A soft battery pack is strapped on top of a quadcopter's flat deck, and this piece lies between them so that the pack neither slides nor rests on screw heads. The heads are 5.7 mm across and 1.65 mm high, at (±8, 21.5) and (±8, -39.5) mm from the craft's centre, with y toward the nose. The deck is 22.6 mm wide between them and about 26 mm at the rear pair. An antenna nut's washer begins at y = -72. Pack and payload weigh 28 N and press with 71 N at full throttle. It must stay on the deck when the pack is changed, outdoors, many times a day. 3,000 are needed a year.

Rubber grips the pack, and EPDM stands sun and weather. A 3 mm sheet clears the 1.65 mm heads by 1.35 mm. About 1,000 mm² of it bears the load, so 71 N makes only 0.07 MPa and hardly squeezes it.

The sheet comes with adhesive on its back, which holds it to the deck without screws. The pad ends just behind the front heads and has 6.2 mm holes round the rear ones; toward the tail it splits into two tongues and stops short of the antenna. Ten windows take out 400 mm², a little over a gram. They leave webs of about 2 mm, too fine for a steel-rule die, so the pad is laser cut. That needs no tool, which suits 3,000 a year.

The part in FreeCAD (millimetres):

```python
"""Battery pad."""

import math

import FreeCAD as App
import Part
from FreeCAD import Vector

HEAD_D = 5.7
PAD_T = 3  # keeps the pack off the screw heads
REAR_POST = (8, -39.5)


def outline(corners):
    """A flat face through corners (x, y, radius), anticlockwise."""
    points = [Vector(x, y, 0) for x, y, r in corners]
    arcs = []
    for i, (x, y, r) in enumerate(corners):
        corner = points[i]
        back = (points[i - 1] - corner).normalize()
        ahead = (points[(i + 1) % len(points)] - corner).normalize()
        half = back.getAngle(ahead) / 2
        reach = r / math.tan(half)
        middle = corner + (back + ahead).normalize() * (r / math.sin(half) - r)
        arcs.append((corner + back * reach, middle, corner + ahead * reach))
    edges = []
    for i, arc in enumerate(arcs):
        edges.append(Part.Arc(*arc).toShape())
        edges.append(Part.LineSegment(arc[2], arcs[(i + 1) % len(arcs)][0]).toShape())
    return Part.Face(Part.Wire(edges))


def symmetric(right):
    """The corners of a right half, from its rear to its front, and their mirror images."""
    return right + [(-x, y, r) for x, y, r in reversed(right) if x]


def pairs(*places):
    return [(side * x, y) for x, y in places for side in (1, -1)]


right = [(0, -40.8, 4), (4, -42, 2), (6.6, -45.5, 2), (3.4, -59.5, 3), (9.2, -66.5, 0.8), (10.4, -62, 3), (12.9, -38, 8), (10.8, -28, 10), (10.8, 18.5, 0.6), (9, 18.5, 0.6), (0, 8, 0.6)]
windows = [[(2.4, 5.2), (7.8, -1.8), (7.8, 11.8)], [(1, -5.8), (7.6, -5.8), (1, 2.8)], [(1, -17.4), (7, -8.2), (1, -8.2)], [(2, -19.4), (7.8, -29), (7.8, -10.4)], [(1, -36.6), (4, -36.6), (7.4, -32), (1, -21.4)]]

up = Vector(0, 0, PAD_T)
pad = outline(symmetric(right)).extrude(up)
holes = []
for window in windows:
    for side in (1, -1):
        holes.append(outline([(side * x, y, 0.5) for x, y in window[::side]]).extrude(up))
for x, y in pairs(REAR_POST):
    holes.append(Part.makeCylinder(HEAD_D / 2 + 0.25, PAD_T, Vector(x, y, 0)))

result = pad.cut(holes)
Part.show(result)
```
